Two of these a toy tank, 200,000 a year, form the last reduction of the wheel drive, each fixed on a 3 mm steel shaft whose knurl stands 0.06 mm proud, and each passing up to 0.085 N m. Distances run outward from the face of another gear on the same shaft, which this one must butt against: a driving pinion of 12 teeth, module 0.5 and profile shift +0.3 lies from 5.7 to 9.2 mm on an axis 11 mm away, and a larger wheel in one piece with it, 16.7 mm across its tips, turns from 3.2 to 5.7 mm. The housing's boss ends at 9.2 mm, and the gears run greased.

An 11 mm centre distance at module 0.5 makes 44 teeth in all, so this gear has 32, with a shift of -0.3 to match the pinion.

The neighbour's large wheel comes within 11 - 8.35 = 2.65 mm of the shaft's axis. The toothed rim therefore sits outboard of it, from 6.1 to 9.0 mm, and a slim sleeve of 4.7 mm diameter bridges the gap to the other gear. That leaves 0.3 mm between the sleeve and the passing wheel, 0.4 mm between that wheel and the rim, and 0.2 mm to the housing.

At full torque a tooth carries 85 / 8 = 10.6 N. Over a 2.9 mm face that is about 22 MPa at the root, which acetal takes.

The bore is 2.97 mm and 9 mm long, so the knurl grips over the sleeve as well as the rim. The outer face is hollowed by 0.8 mm. That evens the section, and the injection point sits in the hollow, where its stub can't rub on the housing.

The model, in FreeCAD:

```python
"""Final gear. Its axis is z, which runs outward; the face of the gear that it butts against lies at z = 19.8."""

import FreeCAD as App
import Part
from FreeCAD import Vector
from math import acos, cos, pi, radians, sin, tan

CORE_DRAFT = 0.6
SHAFT_GRIP = 2.97
FINAL_Y = (19.8, 25.9, 28.8)
STAGE_WHEEL = (0.5, 32, -0.3)
BACKLASH = 0.15
WEB_DEEP = 0.8


def lean(z0, z1, draft):
    return abs(z1 - z0) * tan(radians(draft))


def bosses(d, z0, z1, draft=CORE_DRAFT):
    """Round bosses of diameter d at z0, which narrow toward z1 by the draft."""
    way = Vector(0, 0, 1 if z1 > z0 else -1)
    return Part.makeCone(d / 2, d / 2 - lean(z0, z1, draft), abs(z1 - z0), Vector(0, 0, z0), way)


def mouths(d, z, way, size=0.3):
    """Lead-in chamfers of holes that open at z and run on along way (1 or -1)."""
    return bosses(d + 2 * size, z, z + way * (size + 0.05), 45)


def teeth(gear):
    """The section of a 20 degree involute spur gear."""
    module, count, shift = gear
    pitch, angle = module * count / 2, radians(20)
    base, root, tip = pitch * cos(angle), pitch - module * (1.25 - shift), pitch + module * (1 + shift - 0.15 * (shift > 0))
    thick = module * (pi / 2 + 2 * shift * tan(angle) - BACKLASH / 2)

    def flank(radius, turn, hand):
        pressure = acos(min(base / radius, 1))
        half = thick / 2 / pitch + tan(angle) - angle - tan(pressure) + pressure
        a = radians(turn) + hand * half
        return Vector(radius * cos(a), radius * sin(a), 0)

    step, edges = 360 / count, []
    radii = (root, base, (base + tip) / 2, tip)
    for k in range(count):
        turn = k * step
        up = [flank(r, turn, -1) for r in radii]
        down = [flank(r, turn, 1) for r in radii[::-1]]
        edges += [
            Part.LineSegment(up[0], up[1]).toShape(),
            Part.Arc(*up[1:]).toShape(),
            Part.LineSegment(up[3], down[0]).toShape(),
            Part.Arc(*down[:3]).toShape(),
            Part.LineSegment(down[2], down[3]).toShape(),
            Part.LineSegment(down[3], flank(root, turn + step, -1)).toShape(),
        ]
    return Part.Face(Part.Wire(edges))


def rim(gear, z0, z1):
    return teeth(gear).translated(Vector(0, 0, z0)).extrude(Vector(0, 0, z1 - z0))


def web(gear, z, way, deep=WEB_DEEP, hub=2.6):
    """Cores one face of a gear between its hub and its rim."""
    out = gear[0] * (gear[1] / 2 - 1.25 + gear[2]) - 1.2
    foot, along = Vector(0, 0, z), Vector(0, 0, way)
    outer = Part.makeCone(out, out - 0.2, deep, foot, along)
    inner = Part.makeCone(hub, hub + 0.2, deep, foot, along)
    return outer.cut(inner)


wheel = rim(STAGE_WHEEL, *FINAL_Y[1:])
wheel = wheel.fuse(bosses(4.7, FINAL_Y[1], FINAL_Y[0])).removeSplitter()
wheel = wheel.cut(web(STAGE_WHEEL, FINAL_Y[2], -1))
wheel = wheel.cut(Part.makeCylinder(SHAFT_GRIP / 2, FINAL_Y[2] - FINAL_Y[0], Vector(0, 0, FINAL_Y[0])))
wheel = wheel.cut(mouths(SHAFT_GRIP, FINAL_Y[0], 1, 0.2))
wheel = wheel.cut(mouths(SHAFT_GRIP, FINAL_Y[2], -1, 0.2))

result = wheel
Part.show(result)
```
